Please design the block that closes the idler end of a sealed belt axis. It also anchors the belt's tension screws, the sealing strip and a bumper. Measure x inward from the body's end face, z from the mounting face.

The body is 75 × 56 mm outside. Inside, its floor is at z 7. The walls are 51 mm apart up to z 21, 63 mm from there to z 45, and leave 53 mm at the top. They carry ball raceways, so they must not be drawn inward. The raceways' grooves, from z 10 to 18 and 60 mm apart at their backs, run on empty to the body's end.

- M5 screws come through both walls at x 8.5, z 25, where the walls are milled inside to their 63 mm.
- Two M3 tension screws run along x at y ±26, z 14, each pulling 137 N.
- The 50 mm strip lies at z 55, under a clamp with two M6 at x 8.5, y ±18.
- The bumper holder bears at x 17, y 23, z 34, with an 8 × 7 mm press stud. A runaway pushes it outward with 1 kN.

Yearly need: 600.

Bumper blows and belt pull must enter the body here without bending its walls. One piece milled from 6061-T6 does this: an 11 mm cap outside and a 17 mm plug inside.

The belt's pull draws the cap onto the body's end. The bumper pushes the other way, and its 1 kN leaves through the two M5 side screws, whose holes are threaded 10 mm deep.

Around those screws the plug has pads 62.98 mm wide. That is 0.01 mm of play a side, so tightening cannot pull the walls in any further. Above the pads the plug stands back 0.3 mm, which limits the close fit to a small area.

Below z 21.3 the plug narrows to 44 mm and clears each tension screw by 2.5 mm. Counterbores 3.2 mm deep sink the M3 heads. The plug's top is at z 55, so the strip runs flat under its clamp. The bumper holder's hole is 7.5 mm deep, so its shoulder seats before its 7 mm stud bottoms.

CAD program (OpenSCAD, mm):

```openscad
// Idler block. Here x runs inward from the cap's outer face, so the body's end face is at x = CAP_T.

$fn = 96;

PITCHES = [[5, 0.8], [6, 1]];
CLEARANCE = 3.4;  // M3
HEAD_ROOM = 6;  // counterbore for ISO 4762, M3
POINT = 0.3;  // a drill's point, in diameters
LEAD_IN = 0.5;  // room under the bumper holder's stud
EDGE_R = 0.5;
REAM_STOCK = 0.2;
REAM_RUN_OUT = 1;
WIDTH = 75;
HEIGHT = 56;
CAP_T = 11;
CAP_PROUD = 1;
CAP_R = 3;
CAP_EDGE_R = 1.5;
FLOOR = 7;
WALL_Y = 31.5;
LEDGE_Z = 21;
PLUG_L = 17;
PLUG_PLAY = 0.3;
PLUG_X = CAP_T + PLUG_L;  // the inner face of the idler block
PLUG_Y = WALL_Y - PLUG_PLAY;
PLUG_FOOT_Y = 22;
PLUG_SHOULDER_Z = 44;
PLUG_R = 3.5;
PAD_Y = WALL_Y - 0.01;  // under the side screws the plugs are a push fit between milled lands of the walls
PAD_RAMP_Z = [30, 32];
PORT_Z = 25;
SIDE_SCREW_X = 19.5;
SIDE_THREAD = 10;
STRIP_Z = 55;
STRIP_SEAT_Y = 26.5;
CLAMP_SCREW_Y = 18;
CLAMP_THREAD = 13;
CLAMP_X = CAP_T + PLUG_L / 2;
BALL_Z = 14;
BUMPER_AT = [23, 34];
HOLDER_STUD_D = 8;
HOLDER_STUD_L = 7;
TENSION_Y = 26;
TENSION_SINK = 3.2;
BOTH = [-1, 1];
eps = 0.01;

function pitch(d) = lookup(d, PITCHES);

function unit(v) = v / norm(v);

// The corners, completed about u = 0.
function symmetric(corners) = concat(
    corners,
    [for (i = [len(corners) - 1 : -1 : 0]) [-corners[i][0], corners[i][1], corners[i][2]]]
);

// An outline through corners [u, v] or [u, v, radius]; rounded corners are square.
function outline(corners) = [
    for (i = [0 : len(corners) - 1])
        let (
            n = len(corners),
            c = corners[i],
            before = corners[(i + n - 1) % n],
            after = corners[(i + 1) % n],
            p = [c[0], c[1]],
            r = is_undef(c[2]) ? 0 : c[2],
            a = unit([before[0], before[1]] - p),
            b = unit([after[0], after[1]] - p),
            steps = r > 0 ? $fn / 4 : 0
        )
        for (k = [0 : steps])
            let (t = steps > 0 ? 90 * k / steps : 0)
            p + r * (a * (1 - sin(t)) + b * (1 - cos(t)))
];

// A hole along z from the origin; counterbore is [diameter, depth].
module hole(d, depth, counterbore) {
    translate([0, 0, -eps]) {
        cylinder(d = d, h = depth + 2 * eps);
        cylinder(d = counterbore[0], h = counterbore[1] + eps);
    }
}

// A blind hole, with the pilot drill's run-out and point under it.
module stepped(d, depth, pilot, floor_depth) {
    rotate_extrude()
        polygon([
            [0, -eps], [d / 2, -eps], [d / 2, depth], [pilot / 2, depth],
            [pilot / 2, floor_depth], [0, floor_depth + POINT * pilot]
        ]);
}

module tapped(d, depth) {
    stepped(d, depth, d - pitch(d), depth + 3 * pitch(d));
}

module reamed(d, depth) {
    stepped(d, depth, d - REAM_STOCK, depth + REAM_RUN_OUT);
}

module cap() {
    y = WIDTH / 2 + CAP_PROUD - CAP_R;
    rotate([90, 0, 90])
        hull()
            for (s = BOTH, z = [CAP_R, HEIGHT + CAP_PROUD - CAP_R])
                translate([s * y, z, 0])
                    rotate_extrude()
                        polygon(outline([[0, 0], [CAP_R, 0, CAP_EDGE_R], [CAP_R, CAP_T], [0, CAP_T]]));
}

// What fills the base's end and carries the strip; the side screws clamp the walls to its pads.
module plug() {
    ledge = LEDGE_Z + PLUG_PLAY;
    top = STRIP_SEAT_Y - PLUG_PLAY;
    translate([CAP_T - eps, 0, 0])
        rotate([90, 0, 90])
            linear_extrude(PLUG_L + eps)
                polygon(outline(symmetric([
                    [PLUG_FOOT_Y, FLOOR, EDGE_R],
                    [PLUG_FOOT_Y, ledge, PLUG_R],
                    [PAD_Y, ledge],
                    [PAD_Y, PAD_RAMP_Z[0]],
                    [PLUG_Y, PAD_RAMP_Z[1]],
                    [PLUG_Y, PLUG_SHOULDER_Z, EDGE_R],
                    [top, PLUG_SHOULDER_Z, PLUG_R],
                    [top, STRIP_Z, EDGE_R]
                ])));
}

difference() {
    union() {
        cap();
        plug();
    }
    for (s = BOTH) {
        translate([0, s * TENSION_Y, BALL_Z])
            rotate([0, 90, 0])
                hole(CLEARANCE, CAP_T, counterbore = [HEAD_ROOM, TENSION_SINK]);
        translate([CLAMP_X, s * CLAMP_SCREW_Y, STRIP_Z])
            rotate([180, 0, 0])
                tapped(6, CLAMP_THREAD);
        translate([SIDE_SCREW_X, s * PAD_Y, PORT_Z])
            rotate([s * 90, 0, 0])
                tapped(5, SIDE_THREAD);
    }
    translate([PLUG_X, BUMPER_AT[0], BUMPER_AT[1]])
        rotate([0, -90, 0])
            reamed(HOLDER_STUD_D, HOLDER_STUD_L + LEAD_IN);
}
```
